A gripper finger ends in a soft tip, and this is the rigid core inside it. Its seat is z = 0, and it extends toward −z.

The finger's arm offers a flat round seat 12 mm across with a centring pilot 6.96 mm in diameter and 1.5 mm high. An M3 screw comes through the pilot and reaches 7 mm beyond the seat. Around the core goes a silicone skin, moulded in place, with finished outside sizes of 15 mm diameter and 29 mm length. The skin must not creep off or turn, and should be thin enough for the part to be held firmly.

In use 100 N presses on the side of the tip, at worst at its far end. The tip meets oily parts indoors. We use 1,500 a year.

To hold the part firmly, the core fills most of the tip: 13 mm in diameter and 27.5 mm long. That leaves 1 mm of silicone at the side and 1.5 mm over the end.

Adhesion alone should not have to keep the skin on, so two grooves, 3 mm wide and 0.5 mm deep, lie near the ends and key it lengthwise. The primed bond resists turning.

The seat has a 7 mm recess, 1.8 mm deep, so the arm's pilot centres the core without touching bottom. The M3 thread starts at the recess's floor and runs 6.5 mm, deeper than the screw reaches. A force of 100 N at the far end tips the core with 2.9 N m. Over the seat's 6 mm radius that asks about 0.5 kN of clamping, which one M3 screw can give.

Everything is round, so it is turned complete from 7075-T6 bar. The parted end needs no finish, since silicone covers it.

CAD program (CadQuery, mm):

```python
"""Tip core. Origin on the face that meets the arm's neck."""

from math import radians, tan
import cadquery as cq

PITCH = {2.5: 0.45, 3: 0.5, 4: 0.7}
TAP_DEPTH = 6.5
TAP_ROOM = 1.5
DRILL_POINT = 140
LEAD_IN = 0.5
SMALL_LEAD_IN = 0.3
TIP_THREAD = 3
NECK_PILOT_D = 7
CORE_D, CORE_L, CORE_RECESS = 13, 27.5, 1.8
CORE_GROOVES, CORE_GROOVE_W, CORE_GROOVE_D = (3, 22), 3, 12  # key the silicone


def section(points):
    """Half section (radius, height) for a revolve about z."""
    return cq.Workplane("XZ").polyline(points).close()


def blind_hole(d, depth, drill_d, drill_depth):
    """A tapped or reamed hole down from z = 0, with its deeper pilot hole and the drill's point."""
    point = drill_d / 2 / tan(radians(DRILL_POINT / 2))
    return section(
        [(0, 0), (d / 2, 0), (d / 2, -depth), (drill_d / 2, -depth), (drill_d / 2, -drill_depth), (0, -drill_depth - point)]
    ).revolve(360, (0, 0, 0), (0, 1, 0))


def tapped_hole(d, depth=TAP_DEPTH):
    return blind_hole(d, depth, d - PITCH[d], depth + TAP_ROOM)


def core_outline():
    """Outside of the tip's core, from its seat down to its end."""
    r, groove = CORE_D / 2, CORE_GROOVE_D / 2
    points = [(r, 0)]
    for z in CORE_GROOVES:
        points += [(r, -z), (groove, -z), (groove, -z - CORE_GROOVE_W), (r, -z - CORE_GROOVE_W)]
    return points + [(r, LEAD_IN - CORE_L), (r - LEAD_IN, -CORE_L), (0, -CORE_L)]


r, c = NECK_PILOT_D / 2, SMALL_LEAD_IN
core = (
    section([(0, -CORE_RECESS), (r, -CORE_RECESS), (r, -c), (r + c, 0), *core_outline()])
    .revolve(360, (0, 0, 0), (0, 1, 0))
    .cut(tapped_hole(TIP_THREAD).translate((0, 0, -CORE_RECESS)))
)

result = core
```
